- Carries the heat of two Peltier modules into moving air, under the deck of a laboratory instrument. 200 a year.
- Heat: 77 W. Air: 12 L/s at 25 °C, ducted along y. The modules' hot side must stay under 40 °C.
- Datum: centre of the top face, which lies against the underside of a 2 mm deck.
- The modules cover 40 (x) by 80 mm (y) about the datum and need a flat seat.
- Screws come down through the deck: M3 at (±25, ±36) and (±24.5, ±20), M4 at (±32.5, ±44.5). They enter by up to 6.2 mm.
- Two 4 mm dowels stand up from it at (-34, 22) and (34, -22) to locate a box above.
- The air duct is held on both flanks by M3 screws at y = ±30, 8.5 below the top.
- Room: 90 wide, 150 long, 73 deep.

A rise of 15 K at 77 W allows 0.19 K/W. That takes a lot of surface in little width, so I use 31 fins, 0.8 thick and 56 high, at a pitch of 2.64 mm. Both sides of the 30 gaps give 30 x 2 x 56 x 106 mm = 0.36 m². I estimate 0.15 K/W, or 37 °C, still to be tested.

The gaps are 1.84 wide and 56 deep, about 1:30, too slender for an extrusion die. The fins are therefore skived from a 6063 block, which conducts well and cuts cleanly. They run along y with the air.

The base is 12 thick. The deepest holes, those for the dowels, go 10.5 deep, so no hole breaks into the fins. After skiving the top is faced flat for the modules, then drilled, reamed and tapped. The body is 80 x 106 x 68, anodised.

CAD program (CadQuery, mm):

```python
"""Heat sink. With 12 L/s of room air at 25 C through its fins it should have about 0.15 K/W, an estimate: at 77 W the modules' hot side is then 37 C."""

import cadquery as cq

SIDES = (-1, 1)
PITCH = {3: 0.5, 4: 0.7, 5: 0.8, 6: 1, 8: 1, 10: 1, 12: 1, 28: 1.5, 40: 1}  # fine threads from M8 up
DOWEL_HOLE = {3: 2.98, 4: 3.98, 6: 5.98}  # reamed for a press fit on ISO 2338 m6
LEAD_IN = 0.5
BOX_SCREWS = [(32.5 * s, 44.5 * e) for s in SIDES for e in SIDES]
BOX_DOWELS, DOWEL_IN = [(34 * s, -22 * s) for s in SIDES], 8  # they locate the box on the heat sink
SINK_W = 80
SINK_L = 106
SINK_H = 68
SINK_BASE = 12
FINS = 31
FIN_T = 0.8
SINK_PITCH = (SINK_W - FIN_T) / (FINS - 1)
SINK_COVER_SCREWS = [(30 * e, 3.5 - SINK_BASE) for e in SIDES]
SINK_SCREWS = [(25 * s, 36 * e) for s in SIDES for e in SIDES]  # inside the cold box
CLAMP_SCREWS = [(24.5 * s, 20 * e) for s in SIDES for e in SIDES]


def tapped(body, plane, points, d, depth):
    """Blind threads, with three pitches of core hole below."""
    face = cq.Workplane(plane)
    body = body.copyWorkplane(face).pushPoints(points).hole(d, depth)
    return body.copyWorkplane(face).pushPoints(points).hole(d - PITCH[d], depth + 3 * PITCH[d])


def fitted(body, plane, points, d, depth):
    """Bores for a fit, with a lead-in."""
    return (
        body.copyWorkplane(cq.Workplane(plane))
        .pushPoints(points)
        .cskHole(d, d + 2 * LEAD_IN, 90, depth)
    )


top = cq.Plane.named("XY")
ducts = (
    cq.Workplane("XY", origin=(0, 0, -SINK_H))
    .rarray(SINK_PITCH, 1, FINS - 1, 1)
    .rect(SINK_PITCH - FIN_T, SINK_L)
    .extrude(SINK_H - SINK_BASE)
)
sink = cq.Workplane("XY").rect(SINK_W, SINK_L).extrude(-SINK_H).cut(ducts)
sink = tapped(sink, top, BOX_SCREWS, 4, 8.2)
sink = tapped(sink, top, CLAMP_SCREWS + SINK_SCREWS, 3, 7.5)
sink = fitted(sink, top, BOX_DOWELS, DOWEL_HOLE[4], DOWEL_IN)
sink = sink.copyWorkplane(cq.Workplane(top)).pushPoints(BOX_DOWELS).hole(3.8, DOWEL_IN + 2.5)
for s in SIDES:
    side = cq.Plane(origin=(SINK_W / 2 * s, 0, 0), xDir=(0, s, 0), normal=(s, 0, 0))
    sink = tapped(sink, side, SINK_COVER_SCREWS, 3, 6)

result = sink
```
